Six posts stand on the 2 mm steel floor of a carrier's electrics box, each at a hole of 6.2 mm. Four carry a mounting plate, about 3 kg with its electrics, held by M6 screws. The plate's underside must lie 45 above the floor, to pass over a 40 mm cross member. The other two posts hold M6 rods that clamp the batteries; allow 360 N upward on each for a hard knock.

Those two stand in the middle of a 16 mm gap between the batteries and the box wall. The underside of the floor is open to mud. All six should be the same piece, so the year's need is 1200.

A round post turned from S235 bar welds to the floor and takes a thread directly. It is 12 mm across, which leaves 2 mm on each side in the battery gap, and 45 high, so the plate clears the cross member by 5.

A peg of 6 × 1.5 mm drops into the floor's hole and sets the position without a jig. It ends 0.5 mm inside the 2 mm sheet, so the weld from below fills the hole and closes it against mud.

The M6 thread is 18 deep in a hole drilled to 23. That is three diameters, ample for 360 N, and the post stays solid at the foot. Both ends have a 0.5 mm chamfer.

CAD program (FreeCAD, mm):

```python
"""Boss. Its peg finds a hole in the floor and is welded from below; tapped M6."""

import FreeCAD as App
import Part
from FreeCAD import Vector

LEAD_IN = 0.5
BOSS_D = 12
BOSS_H = 45
BOSS_TAP = 18
BOSS_DRILL = 23
BOSS_PEG = (6, 1.5)

part = Part.makeCylinder(BOSS_D / 2, BOSS_H)
peg = Part.makeCylinder(BOSS_PEG[0] / 2, BOSS_PEG[1], Vector(0, 0, -BOSS_PEG[1]))
part = part.fuse(peg).removeSplitter()

rims = [e for e in part.Edges if isinstance(e.Curve, Part.Circle)]
rims.sort(key=lambda e: e.CenterOfMass.z)
part = part.makeChamfer(LEAD_IN, [rims[0], rims[-1]])

top = Vector(0, 0, BOSS_H)
down = Vector(0, 0, -1)
tap = Part.makeCylinder(6 / 2, BOSS_TAP, top, down)
drill = Part.makeCylinder(5 / 2, BOSS_DRILL, top, down)
part = part.cut(tap).cut(drill)

result = part
Part.show(result)
```
